Grit and oil mist must be kept out of a gripper's finger guide by a flexible cover that a user can change by hand; 10,000 a year. Heights run from the fingertips, widths from the centre axis. The body's flange, 63 × 33.6 mm, has a groove all round it, 1 mm deep, from 45.7 to 47.7 mm. Two fingers pass through, each with a neck of 7.6 × 9.6 mm between 25 and 27.2 mm. Their centres move from 14.65 to 21.65 mm either side, 180 times a minute, and each can spare only a few newtons to move the cover. Inside, a guide of 63 × 33.2 mm fills 31.7 to 42.2 mm, and screw heads on the fingers' feet swing out to 33.8 mm. Outside, 80 × 46 mm is free.

The cover must seal at three openings while two of them move. I mould it in one piece in chloroprene, which bends well and stands oil mist. It is pressed between two halves round a core and stripped off.

- The wall is 0.8 mm, to keep the bending force low.
- A V-shaped fold lies on each side of each finger and runs up the long walls, so the panel round the finger can follow it. The inner folds hold about 9 mm of slack.
- It is moulded with the finger centres at 15.25 mm, nearly closed. The folds must therefore take 6.4 mm outward, more than if it were moulded at mid-travel.
- Lips and bead are 0.5 mm a side smaller than their grooves, so they grip without clips and peel off by hand.
- The box is 72 mm wide, which leaves about 1.2 mm inside the wall beyond the screw heads at full opening.

The model, in build123d:

```python
"""Dust cover. Origin: on the centre axis, level with the fingertips."""

import functools
from math import radians, tan
from build123d import *

LENGTH = 102.7
GAP_DRAWN = 20.5
EDGE = 0.3  # margin for picking edges clear of the planes of symmetry; the mould line stops this far below the top
BODY_T = 33.6
FLANGE_W = 63
BEAD_DEPTH, BEAD_H, BEAD_IN, BEAD_R = 55, 2, 1, 1.5  # groove for the cover's bead
POST_W = 10
POST_T = 12
POST_L = 25
NECK_H, NECK_IN, NECK_R = 2.2, 1.2, 1  # groove for the cover's lip
COVER_WALL, COVER_R, COVER_FRONT_R, COVER_RIM_R, COVER_CREASE_R = 0.8, 1.7, 1.3, 1, 1.9
COLLAR_W, COLLAR_T, COLLAR_Z = 65.6, 36.2, 43
BOX_W, BOX_T, BOX_Z = 72, 41.4, 37.6
FRONT_W, FRONT_Z = 70, 25
APEX_X, APEX_Z = 17.8, 39.2  # where each pair of folds meets
PANEL_FLAT_Y, PANEL_BLEND_R, PANEL_ROOT_Z = 8, 25, 30.2  # the panel lies level round its finger
PANEL_SWING, PANEL_LEVEL_X = 6, 19  # toward the long walls it leans in with the finger, about its outer edge
FOLDS = [(-0.7, -42, 12.2, (3, 18)), (0.7, 31, 12.2, (-37, 21))]  # start beside the apex, lean, length, flank angles
FOLD_R, FOLD_LIP_R, FOLD_BEND_R = 0.5, 0.7, 1.5  # radii of the valley, its two edges, and its turn into the long wall
FOLD_SIDE_DEPTH, FOLD_APEX_DEPTH = 3, 0.45  # on the long wall a fold grows shallow toward the apex
FOLD_FLANK, FOLD_RUN_OUT = 7, 2
LIP_W, COVER_PLAY = 1.4, 0.2  # rim round each finger; play of lips and bead along z in their grooves
BEAD_GRIP, LIP_GRIP = 0.5, 0.5  # bead and lips are moulded this much a side smaller than their grooves
BROW_Y, BROW_Z, BROW_R, BROW_CORD, BROW_TILT = 19, 36.8, 2.4, 1.2, 62  # the arch in which a pair of folds ends
SEAM_W, SEAM_H = 0.3, 0.12  # the mould's parting line
SIDES = (1, -1)
COVER_TOP_Z = LENGTH - BEAD_DEPTH
FINGER_X = (GAP_DRAWN + POST_W) / 2


def fold(x, lean, reach, flanks, inset):
    """Half a fold of the cover: a round-bottomed V, swept across the front and up one long wall."""
    along, across = Vector(0, 0, -1).rotate(Axis.Y, -lean), Vector(1, 0, 0).rotate(Axis.Y, -lean)
    apex = Vector(APEX_X + x, 0, APEX_Z)
    slope = (FOLD_SIDE_DEPTH - FOLD_APEX_DEPTH) / reach
    with BuildPart() as tool:
        with BuildLine(Plane(apex, x_dir=along, z_dir=across)) as valley:
            FilletPolyline((reach, 0), (reach, BOX_T / 2 - FOLD_SIDE_DEPTH),
                           (-FOLD_RUN_OUT, BOX_T / 2 - FOLD_APEX_DEPTH + slope * FOLD_RUN_OUT), radius=FOLD_BEND_R)
        with BuildSketch(Plane(apex + along * (reach + FOLD_R), x_dir=along, z_dir=(0, -1, 0))):
            Polygon((0, 0), *[(FOLD_FLANK, FOLD_FLANK * tan(radians(angle))) for angle in flanks], align=None)
            offset(amount=FOLD_R + inset)
        sweep(path=valley.wire())
    return tool.part


@functools.cache
def cover_form(inset=0.0):
    """The cover as a full solid; with the wall as inset, the room inside it. The inner folds hold 9 of slack, and the outer ones stand open."""
    levels = [(FRONT_Z + inset, FRONT_W, BOX_T), (BOX_Z - inset / 4, BOX_W, BOX_T),
              (COLLAR_Z - inset / 4, COLLAR_W, COLLAR_T), (COVER_TOP_Z, COLLAR_W, COLLAR_T)]
    with BuildPart() as form:
        # One quarter of collar, slope and box
        for plane, size, way, mode in ((Plane.XZ, 1, -1, Mode.ADD), (Plane.YZ, 2, 1, Mode.INTERSECT)):
            with BuildSketch(plane) as side:
                Polygon((0, FRONT_Z + inset), *[(level[size] / 2 - inset, level[0]) for level in levels], (0, COVER_TOP_Z), align=None)
                fillet(side.vertices().group_by(Axis.Y)[2], COVER_CREASE_R + inset)
                fillet(side.vertices().group_by(Axis.Y)[1], COVER_CREASE_R - inset)
            extrude(amount=way * BOX_W, mode=mode)
        fillet([e for e in form.edges() if all(v.X > APEX_X and v.Y > POST_T for v in e.vertices())], COVER_R - inset)
        fillet([e for e in form.edges().group_by(Axis.Z)[0] if min(e.center().X, e.center().Y) > EDGE], COVER_FRONT_R - inset)

        # The three-cornered panel round the finger
        with BuildPart(mode=Mode.PRIVATE) as wedge:
            with BuildSketch(Plane.XZ):
                inner, outer = ([(APEX_X + x + (APEX_Z - z) * tan(radians(lean)), z) for z in (PANEL_ROOT_Z, 0)] for x, lean, *_ in FOLDS)
                Polygon(*inner, *outer[::-1], align=None)
            extrude(amount=-BOX_T)
        with BuildPart(mode=Mode.PRIVATE) as swung:
            for x in (0, BOX_W / 2):
                y, z, rise = BOX_T / 2 - inset, FRONT_Z + inset, (PANEL_LEVEL_X - x) * tan(radians(PANEL_SWING))
                with BuildSketch(Plane.YZ.offset(x)) as panel:
                    Polygon((0, z), (PANEL_FLAT_Y, z), (y, z + rise), (y, APEX_Z), (0, APEX_Z), align=None)
                    fillet(panel.vertices().sort_by_distance((y, z + rise))[0], COVER_FRONT_R - inset)
                    fillet(panel.vertices().sort_by_distance((PANEL_FLAT_Y, z))[0], PANEL_BLEND_R)
            loft(ruled=True)
            add(wedge.part, mode=Mode.INTERSECT)
        add(wedge.part, mode=Mode.SUBTRACT)
        add(swung.part)
        for sizes in FOLDS:
            add(fold(*sizes, inset), mode=Mode.SUBTRACT)
            if not inset:
                fillet([e for e in form.edges(Select.NEW) if e.center().Y > EDGE], FOLD_LIP_R)
        if not inset:
            fillet([e for e in form.edges().group_by(Axis.Z)[-1] if min(e.center().X, e.center().Y) > EDGE], COVER_RIM_R)
        mirror(about=Plane.XZ)
        mirror(about=Plane.YZ)
    return form.part


@functools.cache
def cover_skin():
    """The outside of the cover with its mould line and brows."""
    with BuildPart() as skin:
        add(cover_form())
        parting = section(section_by=Plane.XZ, mode=Mode.PRIVATE)
        with BuildSketch(Plane.XZ):
            add(Plane.XZ.to_local_coords(parting.face()))
            offset(amount=SEAM_H)
            Rectangle(2 * BOX_W, 2 * (COVER_TOP_Z - EDGE), mode=Mode.INTERSECT)
        extrude(amount=SEAM_W / 2, both=True)
        with Locations(*[Pos(i * APEX_X, j * BROW_Y, BROW_Z) * Rot(j * BROW_TILT, 0, 0) for i in SIDES for j in SIDES]):
            Torus(BROW_R, BROW_CORD / 2)
    return skin.part


@functools.cache
def cover_room():
    """The inside of the cover: it leaves a bead for the body's groove and a lip for each finger's."""
    fingers = [(i * FINGER_X, 0) for i in SIDES]
    with BuildPart() as room:
        add(cover_form(COVER_WALL))
        with BuildSketch(Plane.XY.offset(COVER_TOP_Z)):
            Rectangle(BOX_W, BOX_T)
            RectangleRounded(FLANGE_W - 2 * (BEAD_IN + BEAD_GRIP), BODY_T - 2 * (BEAD_IN + BEAD_GRIP), BEAD_R - BEAD_GRIP, mode=Mode.SUBTRACT)
        extrude(amount=COVER_PLAY - BEAD_H, mode=Mode.SUBTRACT)
        for rim, mode in ((LIP_W, Mode.SUBTRACT), (-LIP_GRIP, Mode.ADD)):
            with BuildSketch(Plane.XY.offset(POST_L + NECK_H - COVER_PLAY)):
                with Locations(*fingers):
                    RectangleRounded(POST_W + 2 * (rim - NECK_IN), POST_T + 2 * (rim - NECK_IN), NECK_R + rim)
            extrude(amount=-2 * NECK_H, mode=mode)
    return room.part


with BuildPart() as cover:
    add(cover_skin())
    add(cover_room(), mode=Mode.SUBTRACT)

result = cover.part
```
